- Drives the toothed ring that turns a loaded rack on its carrier.
- Ring: 108 teeth, module 2, pressure angle 20°, 20 mm wide, induction hardened to 52 HRC. Its axis is 126 mm from the pinion's.
- Gearbox shaft: 16 mm, with a 5 mm key and an end screw.
- Torque at this shaft: 17 N m rated, 47 N m at peak, in both directions.
- Speed up to 200 rpm; frequent starts and stops.
- Under a lid, but without an oil bath.
- Build 2,000 a year.

The centres settle the teeth: 2 × 126/2 − 108 = 18. That is just above 17, where a 20° tooth starts to be undercut.

At peak the tooth force is 47 N m/18 mm = 2.6 kN. Over the ring's 20 mm width, with a form factor of 0.31, the root sees about 210 MPa, again and again in both directions. Each pinion tooth also meshes six times for every turn of the ring. Hence 16MnCr5, hobbed and then case-hardened, with a hard skin over a tough core.

The pinion is 22 mm wide, so the ring's teeth stay covered with 1 mm to spare at each side. The keyway leaves about 5 mm of steel below the tooth roots. Hardening distorts the bore, so it is ground last. The teeth are cut 0.16 mm thinner for backlash.

The model, in build123d:

```python
"""Pinion."""

import math
from functools import cache
from build123d import *

def polar(r, angle, about=(0, 0)):
    return about[0] + r * math.cos(math.radians(angle)), about[1] + r * math.sin(math.radians(angle))


SIDES = (-1, 1)
LEAD_IN = 0.5
MODULE = 2
PINION_TEETH = 18
BACKLASH = 0.16
PINION_W = 22
PINION_BORE = 16
PINION_KEY = (5, 2.3)
CUT = Mode.SUBTRACT


def turned(*points):
    """A solid of revolution about z through (radius, z) points."""
    with BuildPart() as part:
        with BuildSketch(Plane.XZ):
            Polygon(*points, align=None)
        revolve(axis=Axis.Z)
    return part.part


@cache
def seat(d, low, high):
    """A through bore with a lead-in at both ends."""
    r = d / 2
    return turned((0, low), (r + LEAD_IN, low), (r, low + LEAD_IN), (r, high - LEAD_IN), (r + LEAD_IN, high), (0, high))


def gear(teeth):
    """Involute teeth of 20 degrees, one of them on +x."""
    pitch = MODULE * teeth / 2
    base, root, tip = pitch * math.cos(math.radians(20)), pitch - 1.25 * MODULE, pitch + MODULE
    involute = lambda r: math.tan(a := math.acos(min(base / r, 1))) - a
    half = lambda r: math.degrees((math.pi * MODULE / 2 - BACKLASH) / 2 / pitch + involute(pitch) - involute(r))
    start = max(base, root)
    with BuildSketch() as sketch:
        with BuildLine():
            for a in (360 * k / teeth for k in range(teeth)):
                for way in SIDES:
                    ThreePointArc(*[polar(r, a + way * half(r)) for r in (start, (start + tip) / 2, tip)])
                    if start > root:
                        Line(polar(root, a + way * half(start)), polar(start, a + way * half(start)))
                Line(polar(tip, a - half(tip)), polar(tip, a + half(tip)))
                Line(polar(root, a + half(start)), polar(root, a + 360 / teeth - half(start)))
        make_face()
    return sketch.sketch


with BuildPart() as part:
    with BuildSketch():
        add(gear(PINION_TEETH))
        Rectangle(PINION_BORE / 2 + PINION_KEY[1], PINION_KEY[0], align=(Align.MIN, Align.CENTER), mode=CUT)
    extrude(amount=PINION_W)
    add(seat(PINION_BORE, 0, PINION_W), mode=CUT)

result = part.part
```
